At the end of a drone's 30 mm tail boom we need a fairing that also holds the tail leg and starts both fins of a V-tail. Datum in mm: x from the centre plane, y aft from the wing's leading edge, z from the ground. The boom's axis is at z 339.

It runs from y 738 to 949, where a separate cowl follows, 60 wide. The fins rise at 31 degrees from x 0, z 314 and start 130 out along that line, with 152 chord from y 792 and 16.8 thickness. Each has an 8 rod at y 878 and a 4 pin at y 808.

A metal yoke on the boom, from y 871 to 885, holds the rods and takes their bending. It goes on from behind. Its screws need a key from above, and from below square to each fin. A servo lead leaves the boom for each fin at y 855. The leg is an 8 tube, upright at y 765, top at z 320, pushing up with 31 N. 60 a year.

Pod, two fin stubs, leg socket and cable ways meet within 211 mm of length. Sintered PA12 makes them in one piece, where sheet or milled parts would mean several and a gluing jig. The pod's wall is 1.1 mm and the stubs' 0.9 mm, since the yoke shares the fins' load.

Two sleeves are glued to the boom, one at the front and one, 33 mm outside, from y = 846 to 871. The second ends exactly at the yoke's face and is glued to it as well. The rear is open so that the yoke can slide in.

The rods pass through with 0.3 mm of play, which is 0.15 mm a side. The yoke's bores have 0.05 mm over 20 mm, and that lets a rod lean by 0.28 mm at the stub's end, 104 mm farther out. So it touches the nylon there first, and the yoke doesn't take all of its bending. The stub can bear this: 10 N at the middle of a fin, held by the stub's end alone, pushes there with 25 N and puts about 1.5 MPa into the stub's skin, where PA12 holds over 40. Wells of 6.6 mm from below and a 6.4 mm hole above let a key reach the screws.

A curved 10 mm duct leads from the boom into each stub, so the servo lead can be pushed through blind. The leg goes into a 14 mm post. Three holes of 6 mm in each stub's end let the powder out. The one at y 867 clears the space between duct and rod, which would otherwise open only through slits of 1.5 to 2 mm. The front sleeve is solid out to the skin, and the pod's room starts behind it at y 748. This adds about 1 g, but a pocket between sleeve and skin, from y 739 to 746.5, would be sealed and keep its powder.

The part in build123d (millimetres):

```python
"""Tail root. The fairing round the boom's end, with the stubs of both fins and the socket of the tail leg. It is open at the rear, for the fin yoke."""

import math
from bisect import bisect
from collections import namedtuple
from functools import cache
from itertools import accumulate
from build123d import *

BOND = 0.1  # glue line round the boom and the leg
TRAILING_EDGE = 1.2
TIP_POINT = 0.3
SKIN, ROOM_BACK = 0.9, 0.88
POD_WALL = 1.1
LEG_D = 8
FOOT_D = 10
TAIL_LEG_Y, TAIL_LEG_LENGTH = 765, 315
THRUST_Z = 339
BOOM_D = 30
TAIL_POD = ((738, 17.5, 321.5, 356.5, 2, 2, 339), (768, 23, 309, 360, 2.1, 2.3, 337), (805, 27, 302, 363, 2.3, 2.6, 335), (875, 29, 301, 367, 2.4, 2.6, 335),
            (935, 30, 305, 371, 2.6, 2.6, 337), (965, 30, 311, 372, 2.8, 2.8, 339), (991, 29.5, 317, 367, 3, 3, 339))
COWL_SEAM, BOOM_RINGS = 949, ((738, 748), (846, 871))
FIN_ANGLE, FIN_APEX_Z, FIN_LENGTH, FIN_JOINT = 31, 314, 508, 130
FIN_ROOT, FIN_TIP = (0, 775, 169, 18.5), (486, 838, 106, 12)
FIN_ROD_Y = 878
FIN_ROD_D = 8
FIN_ROD = (5, 380)
FIN_PIN_Y = 808
POWDER_HOLES = (830, 867, 892)  # ahead of the duct, between duct and rod, and behind the rod
FIN_YOKE_ARM = ((7, -9), (21, -9), (26, -5.5), (26, 12))
FIN_LOCK_X = 14
CONDUIT_D = 10
CONDUIT_SLOPE = 50
CONDUIT_BEND = 25
Surface = namedtuple("Surface", "root tip end z camber flap horn knuckle wire tilt throw")
FIN = Surface(FIN_ROOT, FIN_TIP, FIN_LENGTH, 0, 0, flap=(138, 476), horn=184, knuckle=306, wire=(132, 360), tilt=0, throw=25)
RUDDER_HINGE_Y = 902
PUSHROD = 50
SERVO_LEAD_Y = 3


def block(x, y, z):
    return Solid.make_box(x[1] - x[0], y[1] - y[0], z[1] - z[0], Plane((x[0], y[0], z[0])))


def rod(d, a, b):
    a, b = Vector(a), Vector(b)
    return Solid.make_cylinder(d / 2, (b - a).length, Plane(a, z_dir=b - a))


def slab(x=(-2000, 2000), y=(-2000, 2000), z=(-1000, 1000)):
    return block(x, y, z)


def oval(y, half, z0, z1, above, below, mid):
    """A section across Y, widest at height mid; above and below say how full it is (2: an ellipse)."""
    edges = []
    for high, power in ((z1 - mid, above), (z0 - mid, below)):
        turns = [k * math.pi / 400 for k in range(401)]
        rise = [math.sin(t) ** (2 / power) if 0 < k < 400 else 0 for k, t in enumerate(turns)]
        fine = [Vector(half * math.copysign(abs(math.cos(t)) ** (2 / power), math.cos(t)), y, mid + high * r) for t, r in zip(turns, rise)]
        run = [0, *accumulate((b - a).length for a, b in zip(fine, fine[1:]))]
        spots = [(bisect(run, s := run[-1] * k / 14) - 1, s) for k in range(1, 14)]
        points = [fine[0], *(fine[i] + (fine[i + 1] - fine[i]) * ((s - run[i]) / (run[i + 1] - run[i])) for i, s in spots), fine[-1]]
        ways = [Vector(0, 0, math.copysign(run[-1] / 14, way * high)) for way in (1, -1)]
        edges.append(Edge.make_spline(points, ways, parameters=list(range(15)), scale=False))
    return Wire(edges)


def faired(rows, count):
    """Rows at even steps, on curves that pass through the given ones and never overshoot them."""
    steps = [math.hypot(b[0] - a[0], max(abs(v - u) for u, v in zip(a[1:4], b[1:4]))) for a, b in zip(rows, rows[1:])]
    rates = [[(v - u) / h for u, v in zip(a, b)] for a, b, h in zip(rows, rows[1:], steps)]
    slopes = [rates[0], *([2 * p * q / (p + q) if p * q > 0 else 0 for p, q in zip(a, b)] for a, b in zip(rates, rates[1:])), rates[-1]]
    out = []
    for i in range(count):
        s, k = i * sum(steps) / (count - 1), 0
        while k < len(steps) - 1 and s > steps[k]:
            s, k = s - steps[k], k + 1
        t, h = s / steps[k], steps[k]
        out.append(tuple((1 + 2 * t) * (1 - t) ** 2 * a + t * (1 - t) ** 2 * h * p + t * t * (3 - 2 * t) * b + t * t * (t - 1) * h * q
                         for a, b, p, q in zip(rows[k], rows[k + 1], slopes[k], slopes[k + 1])))
    return out


@cache
def hull(rows, wall=0.0, nose=0, count=16):
    """A smooth body along Y through rows of oval(); with wall, the room inside it. nose: the depth of a dome that closes the front."""
    near = [(rows[max(k - 1, 0)], rows[min(k + 1, len(rows) - 1)]) for k in range(len(rows))]
    rows = [(r[0], *(r[i] + way * wall * math.hypot(1, (b[i] - a[i]) / (b[0] - a[0])) for i, way in ((1, -1), (2, 1), (3, -1))), *r[4:]) for r, (a, b) in zip(rows, near)]
    past = 1 if wall else 0
    rows[-1] = (rows[-1][0] + past, *rows[-1][1:])
    y, half, z0, z1, above, below, mid = rows[0]
    front = [(y + wall + (nose - wall) * (1 - math.sqrt(1 - f * f)) / 0.4, half * f / 0.8, mid + (z0 - mid) * f / 0.8, mid + (z1 - mid) * f / 0.8, above, below, mid)
             for f in (0.06, 0.2, 0.35, 0.5, 0.65, 0.8)] if nose else [(y - past, *rows[0][1:])]
    return Solid.make_loft([oval(*r) for r in faired(front + rows[1:], count)])


def foil_point(u, side, chord, thick, camber):
    """Height of a NACA four-digit section's upper (1) or lower (-1) face at the share u of its chord."""
    half = 5 * thick * (0.2969 * math.sqrt(u) - 0.126 * u - 0.3516 * u ** 2 + 0.2843 * u ** 3 - 0.1036 * u ** 4)
    line = camber * chord * (1 - ((u - 0.4) / (0.4 if u < 0.4 else 0.6)) ** 2)
    return line + side * (half + u * TRAILING_EDGE / 2)


def foil(x, lead, chord, thick, z, camber, wall=0.0, slant=0.0, back=None):
    """A wing section across X; with wall, the room inside it, which ends at the share back of the chord."""
    back = back or (ROOM_BACK if wall else 1)
    points = []
    for k in range(-14, 15):
        spot = lambda s: Vector(0, (u := back * (1 - math.cos(s * math.pi / 28))) * chord, foil_point(min(u, 1), -1 if s < 0 else 1, chord, thick, camber))
        along = (spot(min(k + 0.01, 14)) - spot(max(k - 0.01, -14))).normalized()
        p = spot(k) + Vector(0, along.Z, -along.Y) * wall
        points.append(Vector(x - slant * p.Y, lead + p.Y, z + p.Z))
    return Wire([Edge.make_spline(points, parameters=list(range(29))), Edge.make_line(points[-1], points[0])])


def tapered(root, tip, x):
    """The row (x, leading edge, chord, thickness) at x, on the straight taper from root to tip."""
    return tuple(a + (b - a) * (x - root[0]) / (tip[0] - root[0]) for a, b in zip(root, tip))


def aerofoil(surface, x0, x1, wall=0.0):
    """A tapered lifting surface from x0 to x1, rounded off between its tip row and its end; with wall, the room inside it."""
    root, tip, end, z, camber = surface[:5]
    straight = Solid.make_loft([foil(*tapered(root, tip, x), z, camber, wall) for x in (x0, min(x1, tip[0]))], ruled=True)
    if x1 <= tip[0]:
        return straight
    wires = []
    for angle in (0, 14, 28, 42) if wall else (0, 14, 28, 42, 56, 68, 80):
        x, lead, chord, thick = tapered(root, tip, tip[0] + (end - tip[0]) * math.sin(math.radians(angle)) / math.sin(math.radians(80)))
        f = math.cos(math.radians(angle))
        wires.append(foil(x, lead + chord * TIP_POINT * (1 - f), chord * f, thick * f, z + camber * chord * (1 - f), camber, wall))
    return straight.fuse(Solid.make_loft(wires))


FIN_PLACE = Pos(0, 0, FIN_APEX_Z) * Rot(0, -FIN_ANGLE, 0)
FIN_LEAD_Y = RUDDER_HINGE_Y - PUSHROD + SERVO_LEAD_Y


def fin_bores(play):
    """For the fin's rod and its locating pin."""
    return [rod(FIN_ROD_D + play, (FIN_YOKE_ARM[-1][0], FIN_ROD_Y, 0), (FIN_ROD[1] + 1, FIN_ROD_Y, 0)), rod(4 + play, (FIN_JOINT - 11, FIN_PIN_Y, 0), (FIN_JOINT + 11, FIN_PIN_Y, 0))]


def conduit_corners():
    """The servo lead's way in the fin's frame: from the boom's axis down into the stub, and along that to its end."""
    boom = (FIN_PLACE.inverse() * Pos(0, FIN_LEAD_Y, THRUST_Z)).position
    return [boom, Vector(boom.X + boom.Z / math.tan(math.radians(CONDUIT_SLOPE)), FIN_LEAD_Y, 0), Vector(FIN_JOINT + 1, FIN_LEAD_Y, 0)]


def conduit(d):
    with BuildPart() as way:
        with BuildLine() as path:
            FilletPolyline(*conduit_corners(), radius=CONDUIT_BEND)
        with BuildSketch(Plane(conduit_corners()[-1], z_dir=(1, 0, 0))):
            Circle(d / 2)
        sweep(path=path.line)
    return way.part


leg_top, yoke_face = FOOT_D / 2 + TAIL_LEG_LENGTH, FIN_YOKE_ARM[0][1]
socket = rod(LEG_D + 6, (0, TAIL_LEG_Y, leg_top - 28), (0, TAIL_LEG_Y, THRUST_Z - 8))
both = lambda solid: [FIN_PLACE * solid, (FIN_PLACE * solid).mirror(Plane.YZ)]
lock_way = lambda d, z: both(rod(d, (FIN_LOCK_X, FIN_ROD_Y, z), (FIN_LOCK_X, FIN_ROD_Y, -30)))
sleeve = conduit(CONDUIT_D + 2 * SKIN)
with BuildPart() as stub_room:
    add(aerofoil(FIN, 20, FIN_JOINT - 2.5, SKIN), clean=False)
    for solid in (FIN_PLACE.inverse() * hull(TAIL_POD), sleeve, block((0, FIN_JOINT), (FIN_ROD_Y - 5.4, FIN_ROD_Y + 5.4), (-20, 20)), rod(7, (FIN_JOINT - 13, FIN_PIN_Y, 0), (FIN_JOINT, FIN_PIN_Y, 0))):
        add(solid, mode=Mode.SUBTRACT, clean=False)
with BuildPart() as room:
    add(hull(TAIL_POD, POD_WALL) & slab(y=(BOOM_RINGS[0][1] - 1, COWL_SEAM + 1)), clean=False)  # the front ring cuts it back to its rear face, and stays solid: a pocket there would keep its powder
    add([rod(BOOM_D + 3, (0, a, THRUST_Z), (0, b, THRUST_Z)) + slab(y=(b - 1.5, b)) for a, b in BOOM_RINGS], mode=Mode.SUBTRACT, clean=False)
    for solid in (socket, *both(sleeve), *lock_way(9, yoke_face - 0.5)):
        add(solid, mode=Mode.SUBTRACT, clean=False)
with BuildPart() as root:
    add(hull(TAIL_POD) & slab(y=(0, COWL_SEAM)), clean=False)
    for solid in (*both(aerofoil(FIN, 14, FIN_JOINT)), socket):
        add(solid, clean=False)
    for solid in (room.part, *both(stub_room.part), rod(BOOM_D + 2 * BOND, (0, 700, THRUST_Z), (0, 1000, THRUST_Z)), rod(LEG_D + 2 * BOND, (0, TAIL_LEG_Y, 200), (0, TAIL_LEG_Y, leg_top)),
                  *both(conduit(CONDUIT_D)), *lock_way(6.6, yoke_face), rod(6.4, (0, FIN_ROD_Y, THRUST_Z), (0, FIN_ROD_Y, THRUST_Z + 50))):
        add(solid, mode=Mode.SUBTRACT, clean=False)
    powder_holes = [rod(6, (FIN_JOINT - 4, y, 0), (FIN_JOINT + 1, y, 0)) for y in POWDER_HOLES]
    add([cut for bore in (*fin_bores(3 * BOND), *powder_holes) for cut in both(bore)], mode=Mode.SUBTRACT, clean=False)

result = root.part
```
